A drone's power hub is an open box with live bars in it. It needs a lid that comes off without tools. Datum: the hub's middle terminal row at mid-height, y aft, z up, mm.

- Box: 18.7 wide, from y -15.2 to 33.3, corners of 2 radius, rim at z 7.1.
- A pocket in each end wall, centred on x 0: 8.4 wide, 0.7 deep, from z -1.0 to -3.4.
- The upper bar's top is at z 7.1, and the lid must keep it down.
- Terminal screws, 3 across, stand in rows at x ±3.6 up to z 7.2.
- Leads leave the long sides up to z 4.85.
- Room: a plate at z 15, open over the box forward of y 24; a web at y 39.
- Rain, vibration, 22.2 V; 300 a year.

A lid with undercut catches, 300 times a year, is cheaper to print than to mould. PA12 powder gives an insulating part that is tough enough to flex.

A catch at each end, 8 mm wide and 1.2 mm thick, reaches down and hooks 0.5 mm into the box's pocket. Only the front one is sprung to free the lid.

The plate leaves only 6.2 mm over the lid's rear end. A rear catch as deep as the front one would have to rise 10.1 mm to clear the rim, and the lid would not come off. So the rear hook sits 6 mm higher, at z 4.9 with its tip at z 3.0. The front swings up through the plate's opening, and the rear slides aft off its pocket, for which the web leaves 4.3 mm, and needs a lift of 4.1 mm. The lid goes on rear end first.

The box's designer is asked to move the rear pocket up 6 mm as well, to between z 5.0 and 2.6. Without that the lid does not close.

Rain must not run into the joint, so a skirt laps the rim from outside with 0.2 mm of play. It ends at z 5.3, just above the leads.

The ceiling lies 0.5 mm over the rim and clears the terminal screws. A rib, 2 mm wide, fills that gap along the middle. It passes between the two rows of screws and holds the upper bar down.

The model, in build123d:

```python
"""Hub cover. Its skirt sheds rain past the joint, its rib keeps the bars down, and it hooks into the base at the rear and snaps in at the front."""

from build123d import *

LEAD_IN = 0.4
BAR_W, BAR_T = 14.29, 6.35  # 9/16 x 1/4 inch flat
HUB_WAYS = 5
WAY_PITCH = 5
WAY_END = 3
INSULATOR_T = 1.5
HUB_PLAY = 0.2
HUB_WALL = 2
HUB_SKIN = 1.2
HUB_REAR = 33.3
COVER_LIFT, COVER_SKIRT, COVER_RIB = 0.5, 2.3, 2
CATCH_W, CATCH_Z, CATCH_H, CATCH_BARB = 8, -1, 2, 0.5
REAR_RISE = 6  # the rear hook sits this much higher, and its pocket must move up as much, as the plate leaves the lid's rear end little room to lift
HUB_TOP, HUB_HALF, HUB_FRONT = INSULATOR_T / 2 + BAR_T, BAR_W / 2 + HUB_PLAY + HUB_WALL, -(HUB_WAYS - 1) / 2 * WAY_PITCH - WAY_END - HUB_PLAY - HUB_WALL
UP = (Align.CENTER, Align.CENTER, Align.MIN)


def rounded(points, radius=None):
    """A polygon with rounded corners; a point's third number is its own radius."""
    area = sum(a[0] * b[1] - a[1] * b[0] for a, b in zip(points, points[1:] + points[:1]))
    with BuildSketch() as sketch:
        Polygon(*[p[:2] for p in (points if area > 0 else points[::-1])], align=None)
        for x, y, *own in points:
            if r := own[0] if own else radius:
                fillet(sketch.vertices().sort_by_distance((x, y, 0))[0], r)
    return sketch.sketch


def hub_plan(offset=0, rear=HUB_REAR, corner=HUB_WALL):
    """The hub's housing from above, grown or shrunk all round."""
    with BuildSketch() as sketch:
        with Locations((0, (HUB_FRONT + rear) / 2)):
            Rectangle(2 * (HUB_HALF + offset), rear - HUB_FRONT + 2 * offset)
        if corner + offset > 0:
            fillet(sketch.vertices(), corner + offset)
    return sketch.sketch


ceiling, middle, inner = HUB_TOP + COVER_LIFT, (HUB_FRONT + HUB_REAR) / 2, (HUB_REAR - HUB_FRONT) / 2 + HUB_PLAY
hook, tip = CATCH_Z - HUB_PLAY / 2, CATCH_Z - CATCH_H
catch = [(inner, ceiling), (inner, hook), (inner - HUB_PLAY - CATCH_BARB, hook), (inner, tip), (inner + HUB_SKIN, tip), (inner + HUB_SKIN, ceiling)]
with BuildPart() as cover:
    extrude(Pos(0, 0, ceiling - COVER_SKIRT) * hub_plan(HUB_PLAY + HUB_SKIN), amount=COVER_SKIRT + HUB_SKIN)
    chamfer(cover.edges().group_by(Axis.Z)[-1], LEAD_IN)
    extrude(Pos(0, 0, ceiling) * hub_plan(HUB_PLAY), amount=-COVER_SKIRT, mode=Mode.SUBTRACT)
    with Locations((0, middle, HUB_TOP)):
        Box(COVER_RIB, 2 * inner, COVER_LIFT, align=UP)
    for end, rise in ((-1, 0), (1, REAR_RISE)):
        extrude(Plane.YZ * rounded([(middle + end * y, min(z + rise, ceiling)) for y, z in catch]), amount=CATCH_W / 2, both=True)

result = cover.part
```
